There is a window in the side of a robot's elbow through which a fitter leads a toothed belt onto its motor pulley and checks its tension. It needs a lid against dust and weld spatter. The window is 34 mm wide and 48 mm high with 8 mm corners. Round it lies a milled pad about 59 mm wide and 63 mm high, with two M4 threads, 11 mm deep, at the window's mid-height, 23.5 mm to either side of its middle. Nothing loads the lid. It comes off only when the belt is serviced, and 1,500 are made a year.

With no load to carry, the lid only has to lie flat and be quick to remove. Laser-cut 2 mm DC01 is enough, tumbled so that its edges don't cut the fitter, then painted.

I make it 58 × 62 mm with 8 mm corners, just inside the pad, so no edge hangs over. It laps the window by 12 mm at the sides, where the screws are, and by 7 mm above and below. Two 4.5 mm holes, 47 mm apart, match the threads and leave 3.25 mm of sheet outside them. An M4 × 10 screw enters its thread by 8 mm. The lid is symmetrical both ways, so it can't be fitted wrongly.

The model, in FreeCAD:

```python
"""Belt cover."""

import math

import FreeCAD as App
import Part
from FreeCAD import Vector


def sin(degrees):
    return math.sin(math.radians(degrees))


def cos(degrees):
    return math.cos(math.radians(degrees))


def polar(radius, angle, centre=(0, 0)):
    return centre[0] + radius * cos(angle), centre[1] + radius * sin(angle)


def ring(pitch_d, count, first=0, centre=(0, 0)):
    return [polar(pitch_d / 2, first + 360 * k / count, centre) for k in range(count)]


SHEET = 2
CLEAR = {3: 3.4, 4: 4.5, 5: 5.5, 6: 6.6, 8: 9, 10: 11, 16: 18}
BELT_COVER = (58, 62, 8)
BELT_COVER_SPOTS = ring(47, 2)


width, height, corner = BELT_COVER
cover = Part.makeBox(width, height, SHEET, Vector(-width / 2, -height / 2, 0))
upright = [e for e in cover.Edges if e.BoundBox.ZLength > SHEET / 2]
cover = cover.makeFillet(corner, upright)

holes = [Part.makeCylinder(CLEAR[4] / 2, SHEET + 2, Vector(x, y, -1)) for x, y in BELT_COVER_SPOTS]
cover = cover.cut(holes)

result = cover
Part.show(result)
```
